Each foot of our toy robot has a shiny round button on its instep, purely for looks. Two a robot make 200,000 a year.

The shoe is in two halves that close round the button from left and right. Taking the button's seat as zero, the shoe has:
- a groove of 18.6 mm diameter, 1.1 mm high;
- above it, an opening of 15.2 mm diameter;
- the instep's outer face at 2.6 mm.

Two ribs, 1.2 mm wide, carry the seat on the left and the right. Below it is the shoe's hollow. Children press and pull the button with up to 20 N, and it must not come out. No glue or screw, please: the line only drops it in before the shoe is closed.

A flange under the shoe's skin holds the button as soon as the halves are closed. It is 17.2 mm across and 1 mm thick, round a body of 15 mm. Pulled with 20 N, its root shears over π × 15 × 1 = 47 mm², which is 0.4 MPa. Pressed, it bears on the two ribs at about 3.5 MPa.

The button is a cap that rises 8.6 mm from the seat, so it stands 6 mm out of the instep. Inside it is hollow with a wall of about 1.3 mm, because a solid one would sink and spoil the shine.

Blue ABS, injection moulded in a polished cavity, gives colour and gloss without paint. The mould parts at the flange and is gated there, so line and gate mark are hidden. The groove is 0.7 mm wider all round, which leaves room for the gate's stub.

The part in OpenSCAD (millimetres):

```openscad
// Instep dome.

$fn = 96;

DOME_D = 15;
DOME_H = 8.6;
DOME_FLANGE_D = 17.2;

ARC_STEPS = 32;

r = DOME_D / 2;

function polar(at, radius, degrees) = at + radius * [cos(degrees), sin(degrees)];

// The points of the arc from a through b to c.
function arc(a, b, c) =
    let (
        u = b - a,
        v = c - a,
        d = 2 * (u.x * v.y - u.y * v.x),
        centre = a + [v.y * (u * u) - u.y * (v * v), u.x * (v * v) - v.x * (u * u)] / d,
        radius = norm(a - centre),
        start = atan2(a.y - centre.y, a.x - centre.x),
        end = atan2(c.y - centre.y, c.x - centre.x)
    )
    [for (k = [0 : ARC_STEPS]) polar(centre, radius, start + (end - start) * k / ARC_STEPS)];

// The profile of a spherical cap, from its rim in to a small flat on the axis.
function cap(radius, rim, top) =
    let (
        ball = (pow(radius, 2) + pow(top - rim, 2)) / (2 * (top - rim)),
        midway = polar([0, top - ball], ball, 90 - asin(radius / ball) / 2)
    )
    concat(arc([radius, rim], midway, [0.4, top]), [[0, top]]);

function reversed(points) = [for (k = [len(points) - 1 : -1 : 0]) points[k]];

rotate_extrude()
    polygon(concat(
        [[r - 1.3, 0], [DOME_FLANGE_D / 2, 0], [DOME_FLANGE_D / 2, 1], [r, 1]],
        cap(r - 0.05, 3.2, DOME_H),
        reversed(cap(r - 1.35, 2.8, DOME_H - 1.3))
    ));
```
